In a piezo valve, the stack needs a fixed footing inside a moving hollow stem. This part is that footing. It passes crosswise through two windows in the stem, each 6 mm wide and 12 high with full-round ends, its underside 1.8 above their lowest point when the valve is shut, and lies in a slot 5.1 wide and 7.5 deep in a 24 mm square block with a 16 mm bore. Two M2 threads in the slot's floor, 20 apart, hold it down; their screw heads are 2 high and must stay below the slot's top.

From below, a spring 11 mm across pushes up with 150 N all the time. From above, a 3 mm hard ball on the centre line pushes down with nothing when the valve is shut and about 190 N when open. The whole lift is 0.04 mm, so no more than a tenth of it may be lost here, and the ball must not dent its seat. 3,000 a year, dry air, up to 50 °C.

Stiffness rules here, not strength. A bar 5 x 5 over the 20 mm between screws gives 190 x 20³/(4 x 200,000 x 5 x 5³) = 0.003 mm when the ball's load comes on. Half the height would give 0.024, over half the lift.

Five wide leaves 0.5 on each side in the straight part of the stem's windows and 0.1 in all in the slot. The bar's lower edges reach into the windows' round ends, where 3 mm radius leaves √(3² - 1.2²) - 2.5 = 0.25 on each side, and 0.23 once the stem has lifted; that still clears. Five high, with 2 mm screw heads, stays 0.5 below the slot's top.

A 90° cone, 3 across, centres the ball. Its contact is a thin circle, so the bar is 420 stainless steel hardened to 52 HRC, and the load can't press the ball in and eat the lift.

It is milled from bar, 25 long with round ends and two 2.2 mm holes. After hardening, the underside is ground, so the bar lies flat on the slot's floor and the screws don't bend it.

The part in FreeCAD (millimetres):

```python
"""Bridge."""

import FreeCAD as App
import Part
from FreeCAD import Vector

M2_HOLE = 2.2
BRIDGE_W = 5
BRIDGE_H = 5
BRIDGE_PITCH = 20
BRIDGE_L = BRIDGE_PITCH + BRIDGE_W
CONE_D = 3

x = BRIDGE_PITCH / 2
y = BRIDGE_W / 2

slot = Part.Wire([
    Part.LineSegment(Vector(-x, -y, 0), Vector(x, -y, 0)).toShape(),
    Part.Arc(Vector(x, -y, 0), Vector(BRIDGE_L / 2, 0, 0), Vector(x, y, 0)).toShape(),
    Part.LineSegment(Vector(x, y, 0), Vector(-x, y, 0)).toShape(),
    Part.Arc(Vector(-x, y, 0), Vector(-BRIDGE_L / 2, 0, 0), Vector(-x, -y, 0)).toShape(),
])
bridge = Part.Face(slot).extrude(Vector(0, 0, BRIDGE_H))

cone = Part.makeCone(0, CONE_D / 2, CONE_D / 2, Vector(0, 0, BRIDGE_H - CONE_D / 2))
bridge = bridge.cut(cone)

for hole_x in (-x, x):
    hole = Part.makeCylinder(M2_HOLE / 2, BRIDGE_H + 2, Vector(hole_x, 0, -1))
    bridge = bridge.cut(hole)

result = bridge
Part.show(result)
```
